- Carries the winding and the magnetic flux of a 125 kW, 60 Hz alternator.
- Rotor: four poles, 297 mm across and 280 long, at 1,800 rpm. The air gap is 1.5 mm, and each pole gives about 0.031 Wb (277 V / (4.44 x 60 Hz x 40 turns x 0.83)).
- Winding: three phases, four slots per pole and phase, in two parallel circuits. Each slot holds ten conductors of nine 1.5 mm wires, behind a 2 mm closing strip.
- Frame: a steel shell, 484 mm outside, bored 472 over a length of 280. The core enters from one end and stops at a shoulder.
- Cooling: about 0.35 m³/s of air flows lengthwise, through the bore and between core and shell.
- Torque: 714 N m running. A short circuit may briefly give about 6,000 N m (1,600 A / 188 A x 714, an estimate).
- 1,200 a year.

Solid iron would overheat at 60 Hz, so the core is stacked from 0.5 mm electrical steel. That takes 560 laminations a core, or 672,000 a year, which pays for a stamping die.

- **Slots:** 3 phases x 4 poles x 4 gives 48, each 10 wide and 34 deep. Copper fills 159 of the 320 mm² behind the strip, which leaves room for insulation. The mouth is 3.5, so 1.5 mm wire drops in and the strip has a ledge on each side.
- **Air:** twelve grooves along the back, 70 wide and 14 deep, form ducts against the shell. They leave 35 of iron behind the slots: 0.0155 / (0.035 x 0.28) = 1.6 T, about as far as this steel should go.
- **Fit:** the outside is ground to 472.08 for a press fit. A lead 10 long and 0.3 deep starts it straight.
- **Short circuit:** two 12 mm dowel holes, reamed between ducts through shell and core once the core is pressed in, take the torque off the press fit. Each dowel sees about 13 kN.
- **Stack:** a dowel catches only 24 of the 560 laminations, and loose ones would shift in grinding and winding. So the stack is first clamped and welded along the floor of each duct, 6 wide and 3 deep. In a short circuit about 2,900 N m comes to the dowels from either side: 2,900 / 0.222 / 12 = 1.1 kN a weld, or roughly 90 MPa.
- **Skew:** all four poles would meet straight slots alike and put a ripple on the voltage. So the stack is twisted by one slot pitch, 360 / 48 = 7.5° from end to end, before it is welded. The slots then lean by about 4°, which wire and strip follow. Half of that each way from the middle keeps the dowels between ducts.

The part in build123d (millimetres):

```python
"""Stator core, twisted by one slot pitch and welded along its air ducts.

x is the shaft's axis, counted from the flywheel housing's face; the end at -560 enters the shell first.
"""

import math
from build123d import *

Z = Vector(0, 0, 1)
CUT = Mode.SUBTRACT
SHELL_D = 484
STATOR_D = 472
BORE = 300
CORE_LEAD = (10, 0.3)
BACK_DUCT = (14, 70)
CORE_X = (-560, -280)
SLOTS = 48
SKEW = 360 / SLOTS  # from end to end, half each way from the middle
SLOT_W = 10
SLOT_R = (153, 187)
CORE_L = CORE_X[1] - CORE_X[0]
CORE_PIN_HOLE = (11.98, 23)
CORE_TIGHT = 0.08
GRIND = 0.3  # comes off the radius once the stack is welded


def mid(span):
    return sum(span) / 2


def polar(x, r, angle):
    """A point round the x axis; the angle runs from +y to +z."""
    return Vector(x, r * math.cos(math.radians(angle)), r * math.sin(math.radians(angle)))


def facing(at, out, x_dir=None):
    return Location(Plane(Vector(at), x_dir=x_dir, z_dir=out))


def spot(frame, *point):
    return (frame * Pos(*point)).position


def heading(frame, way=Z):
    return spot(frame, *way) - frame.position


CORE_PINS = [facing(polar(mid(CORE_X), SHELL_D / 2, a), polar(0, -1, a)) for a in (15, 165)]


def rod(start, way, d, length, mode=Mode.ADD):
    add(Solid.make_cylinder(d / 2, length, Plane(Vector(start), z_dir=way)), mode=mode)


def turned(profile, axis=Axis.X, mode=Mode.ADD):
    """Revolves (x, r) points about x, or (r, z) points about z. A third figure rounds that corner."""
    with BuildSketch(Plane.XZ) as section:
        Polygon(*(point[:2] for point in profile), align=None)
        for *corner, r in (point for point in profile if len(point) == 3):
            fillet(section.vertices().sort_by_distance(Vector(*corner))[0], r)
    revolve(section.sketch, axis, mode=mode)


def core_pin_holes():
    for at in CORE_PINS:
        rod(at.position, heading(at), *CORE_PIN_HOLE, CUT)


def slot_sketch(count, width, radii):
    with BuildSketch() as sketch:
        with PolarLocations(mid(radii), count):
            Rectangle(radii[1] - radii[0], width)
    return sketch.sketch


stock = 0

with BuildPart() as part:
    with BuildSketch(Plane.YZ.offset(CORE_X[0])) as lamination:
        Circle((STATOR_D + CORE_TIGHT) / 2 + stock + GRIND)
        Circle(BORE / 2, mode=CUT)
        add(slot_sketch(SLOTS, SLOT_W, SLOT_R), mode=CUT)
        add(slot_sketch(SLOTS, 3.5, (BORE / 2 - 1, SLOT_R[0])), mode=CUT)
        with PolarLocations(STATOR_D / 2, 12):  # air ducts along the back; a weld 6 wide and 3 deep along each floor joins the stack
            Rectangle(2 * BACK_DUCT[0], BACK_DUCT[1], mode=CUT)
    first = lamination.sketch.faces()[0].rotate(Axis.X, -SKEW / 2)
    add(Solid.extrude_linear_with_rotation(first, (CORE_X[0], 0, 0), (CORE_L, 0, 0), SKEW).solids())
    if not stock:
        core_pin_holes()
        r = (STATOR_D + CORE_TIGHT) / 2
        (back, front), (length, depth) = CORE_X, CORE_LEAD  # the outside is ground past both ends, with its lead
        turned([(back - length, r - 2 * depth), (back + length, r), (front + 1, r), (front + 1, r + 1), (back - length, r + 1)], mode=CUT)

result = part.part
```
